The ceramic blade that carries a wafer sits in a pocket in the robot's wrist. I'd like you to design the part that holds it down there. The part has to come off with two screws and one tool.

Take x from the pocket's rear wall toward the open nose, and y from the blade's middle. The pocket is 33 mm long and 8.5 mm deep, its walls at y = -23.2 and y = 23.0, with 3.5 mm corner radii at the rear. The blade's root is 46 mm wide and 3.5 mm thick and lies on the floor. It has 4 mm holes at x = 19, y = ±14.5, above M3 nuts pressed into the floor, which is 3 mm thick.

Nothing may stand above the wrist's top face, since the other hand passes over it. The worst load is 5 N on the blade at x = 202. It's used in clean-room air and wiped with alcohol. Two per robot, 600 a year.

Over the root, 8.5 - 3.5 = 5 mm of the pocket is left. A 5 mm plate fills it flush and spreads the pressure over the brittle ceramic, where bare screw heads would load it at two points.

It is milled from 6061-T6 and anodised: top, outline and holes first, then the underside. At 32.8 × 45.6 mm it has at least 0.2 mm of play at the walls, so it rests on the blade and never jams in the pocket. The rear corners follow the pocket's 3.5 mm radius.

The load tips the blade over the nose: 5 × 169 / 14 gives about 60 N of lift at the screws, or 30 N each. M3 holds that easily.

The counterbores are 6 mm wide and 3.5 mm deep. They leave 1.5 mm under the heads, and an M3 x 8 screw then ends flush with the wrist's underside, its head 0.5 mm below the top. The top edge is broken by 0.2 mm.

The model, in build123d:

```python
"""Blade clamp. Lies on the blade's root, flush in the wrist's nose.

Here x counts from the wrist's axis, so that the pocket's rear wall is at x = 92; z counts from the clamp's underside.
"""

from build123d import *

UP = (0, 0, 1)
DOWN = (0, 0, -1)
STANDING = (Align.CENTER, Align.CENTER, Align.MIN)
SIDES = (-1, 1)


def level(points, z):
    return [(x, y, z) for x, y in points]


CLEAR = {2.5: 2.9, 3: 3.4, 4: 4.5, 5: 5.5, 6: 6.6}
COUNTERBORE = {2.5: 5, 3: 6, 4: 8, 5: 10, 6: 11}
BURR = 0.2
WRIST_T = 11.5
WRIST_NOSE = 125
ROOT_T = 3.5
ROOT_Z = 3
CLAMP_T, CLAMP_PLAY, POCKET_CORNER = WRIST_T - ROOT_Z - ROOT_T, 0.2, 3.5
BLADE_HEEL = 92
ROOT_W = 46
PORT_X = 111
BLADE_SCREWS, BLADE_SCREW_L = [(PORT_X, s * 14.5) for s in SIDES], 8


def drill(d, depth, mouths, way=DOWN):
    with Locations(*[Plane(mouth, z_dir=way) for mouth in mouths]):
        Cylinder(d / 2, depth, align=STANDING, mode=Mode.SUBTRACT)


def layer(sketch, z0, z1, mode=Mode.ADD):
    extrude(Pos(0, 0, z0) * sketch, amount=z1 - z0, dir=UP, mode=mode)


def rim_edges(part, *ends):
    """The outlines of the lowest (0) and highest (-1) face."""
    faces = part.faces().filter_by(Plane.XY).sort_by(Axis.Z)
    return [edge for end in ends for edge in faces[end].outer_wire().edges()]


def outline(*points):
    """A polygon of corners (x, y) or (x, y, radius)."""
    with BuildSketch() as sketch:
        with BuildLine():
            Polyline(*[p[:2] for p in points], close=True)
        make_face()
        for x, y, radius in [p for p in points if len(p) == 3]:
            fillet(sketch.vertices().sort_by_distance((x, y, 0))[0], radius)
    return sketch.sketch


heel, half = BLADE_HEEL + CLAMP_PLAY, ROOT_W / 2 - CLAMP_PLAY
with BuildPart() as part:
    layer(outline((heel, -half, POCKET_CORNER), (WRIST_NOSE, -half), (WRIST_NOSE, half), (heel, half, POCKET_CORNER)), 0, CLAMP_T)
    chamfer(rim_edges(part, -1), BURR)
    for d, depth in ((CLEAR[3], CLAMP_T), (COUNTERBORE[3], WRIST_T - BLADE_SCREW_L)):
        drill(d, depth, level(BLADE_SCREWS, CLAMP_T))

result = part.part
```
